We need the piece that turns the corner between a robot arm's elbow joint and its forearm. Take the centre of the joint's face as datum, with z out of that face and x toward the forearm.

- Joint side: a Ø116 flange with a Ø88 spigot 3.5 mm long. Eight M5 screws on Ø100, at 30° and 60° in each quarter, reach 10 mm in. A Ø4 dowel on the same circle, at y −50, sets the angle.
- Forearm side: square to the first face, its centre 66 mm aside and 49.7 mm below. Ø85 flange, Ø64 spigot 3.5 mm long, eight M3 on Ø73 at the same angles reaching 6.5 mm in, Ø3 dowel on that circle at y +36.5.

Both spigots seal on a 1 mm O-ring. Each seam has a Ø2 hole for a gauge pin, 4 mm deep from the rim and half in either part: at x −58 on the joint side, and at the lowest point of the rim, z −92.2, on the forearm side. A wire bundle passes through. The joint's brake can put 310 N m about the z axis. It works in a steamy kitchen and is wiped down. 600 a year.

The two faces are fixed, so my work is the bend between them. It has to be hollow for the wires and stiff against 310 N m.

A round section that shrinks from Ø116 to Ø85 round the corner keeps the load in a closed tube. With a 4 mm wall the narrow end sees 310,000 / (π × 40.5² × 4) = 15 MPa in bending, which is low for cast A356. A welded bend would need two turned flanges and would warp. Sand casting with one curved core makes the shape in a single piece, and 600 a year doesn't call for a permanent die.

The wall thickens to 17 mm behind the large face and 12 mm behind the small one, so the blind M5 and M3 holes end in solid metal and don't leak. Throats of Ø85 and Ø61 leave a small ledge under each spigot socket. Each socket is 4 mm deep, so the flanges meet before the spigots bottom, and a 1.4 mm chamfer at its mouth squeezes the O-ring. Only the two faces are machined, and the rest is painted.

The model, in CadQuery:

```python
"""Elbow."""

import math
import cadquery as cq

FOREARM_STEP = 129.7
THREADS = {2: (0.4, 1.6, 2.4), 2.5: (0.45, 2.05, 2.9), 3: (0.5, 2.5, 3.4), 4: (0.7, 3.3, 4.5), 5: (0.8, 4.2, 5.5), 6: (1, 5, 6.6)}
RUN_OUT = 1.6  # pitches of thread past a screw's tip, and of drilled hole past the thread
PIN_GRIP = 0.02  # holes for pressed pins are reamed so much under size
FACE_SCREWS = [quarter + a for quarter in range(0, 360, 90) for a in (30, 60)]
KEY_AT = 90  # degrees round the screw circle to the dowel that sets the angle
GAUGE_D, GAUGE_DEPTH = 2, 4
SOCKET = 4
CRUSH = 1.4


class Large:
    """The module of J1, J2 and J3."""

    r = 58
    face = -80
    flange = 9
    screw, screw_length, screw_r, screw_washer = 5, 20, 50, (9, 1)
    dowel, dowel_depth = 4, 7
    spigot_r = 44


class Small:
    """The module of J4, J5 and J6."""

    r = 42.5
    flange = 5
    screw, screw_length, screw_r, screw_washer = 3, 12, 36.5, (6, 0.5)
    dowel, dowel_depth = 3, 4
    spigot_r = 32


for size in (Large, Small):
    size.face_thread = size.screw_length - size.screw_washer[1] - size.flange
TUBE_SHELL = 4
ELBOW_END = 66
ELBOW_BACK = (124, 120, 111, 102, 95)
ELBOW_DROP = FOREARM_STEP + Large.face
ELBOW_FLANGES = (17, 12)


def polar(r, angle):
    return r * math.cos(math.radians(angle)), r * math.sin(math.radians(angle))


def circle_of(r, angles):
    return [polar(r, a) for a in angles]


def thread_depth(d, engaged):
    return engaged + RUN_OUT * THREADS[d][0]


def drill_depth(d, engaged):
    return engaged + 2 * RUN_OUT * THREADS[d][0]


def bore(body, at, places, d, depth):
    return body.cut(cq.Workplane(at).pushPoints(places).circle(d / 2).extrude(-depth))


def tap(body, at, places, d, engaged):
    """Blind threads for screws that go in so far."""
    body = bore(body, at, places, d, thread_depth(d, engaged))
    return bore(body, at, places, THREADS[d][1], drill_depth(d, engaged))


def ream(body, at, places, d, depth, under=0):
    """Blind dowel holes, with the pilot's room below."""
    body = bore(body, at, places, d - under, depth)
    return bore(body, at, places, d - 0.2, depth + 1)


def gauge_notch(body, j, at):
    """Half of the hole in a seam that takes a gauge pin when the two faces are in line."""
    r = GAUGE_D / 2
    tip = j.r - GAUGE_DEPTH
    pin = (
        cq.Workplane(at)
        .moveTo(tip, 0)
        .threePointArc((tip + r - r * math.sqrt(0.5), r * math.sqrt(0.5)), (tip + r, r))
        .lineTo(j.r + GAUGE_DEPTH, r)
        .lineTo(j.r + GAUGE_DEPTH, 0)
        .close()
        .revolve(360, (0, 0, 0), (1, 0, 0))
    )
    return body.cut(pin)


def joint_face(body, j, at):
    """The tapped side of a joint face: socket for the spigot and its O-ring, eight threads and the key's hole. z points out of it."""
    body = bore(body, at, [(0, 0)], 2 * j.spigot_r, SOCKET)
    body = body.cut(cq.Workplane(obj=cq.Solid.makeCone(j.spigot_r + CRUSH, j.spigot_r, CRUSH, at.origin, at.zDir * -1)))
    body = tap(body, at, circle_of(j.screw_r, FACE_SCREWS), j.screw, j.face_thread)
    body = ream(body, at, [polar(j.screw_r, KEY_AT)], j.dowel, j.dowel_depth, PIN_GRIP)
    return gauge_notch(body, j, at)


ELBOW_TOP = cq.Plane((0, 0, 0), (-1, 0, 0), (0, 0, 1))
ELBOW_FACE = cq.Plane((ELBOW_END, 0, -ELBOW_DROP), (0, 0, -1), (1, 0, 0))


def elbow_body(inside=0):
    backs = (ELBOW_END + Large.r, *ELBOW_BACK, ELBOW_DROP + Small.r)
    first, last = ELBOW_END - Large.r, ELBOW_DROP - Small.r
    sections = []
    for k, back in enumerate(backs):
        share = k / (len(backs) - 1)
        crook = first + (last - first) * share - 2.5 * math.sin(math.pi * share)
        place = (
            cq.Location((ELBOW_END, 0, 0))
            * cq.Location((0, 0, 0), (0, 1, 0), -90 * share)
            * cq.Location((-(back + crook) / 2, 0, 0))
        )
        circle = cq.Wire.makeCircle((back - crook) / 2 - inside, cq.Vector(0, 0, 0), cq.Vector(0, 0, 1))
        sections.append(circle.moved(place))
    return cq.Workplane(obj=cq.Solid.makeLoft(sections))


def elbow_room(past=1):
    """The cored inside of the elbow, with a throat through each flange."""
    between = cq.Workplane("XY").box(200, 200, 200).translate((ELBOW_END - ELBOW_FLANGES[1] - 100, 0, -ELBOW_FLANGES[0] - 100))
    room = elbow_body(TUBE_SHELL).intersect(between)
    for at, j, flange in zip((ELBOW_TOP, ELBOW_FACE), (Large, Small), ELBOW_FLANGES):
        throat = cq.Workplane(at).workplane(offset=past).circle(j.spigot_r - 1.5).extrude(-(flange + past + 1))
        room = room.union(throat)
    return room


piece = elbow_body().cut(elbow_room())
piece = joint_face(piece, Large, ELBOW_TOP)
piece = joint_face(piece, Small, ELBOW_FACE)

result = piece
```
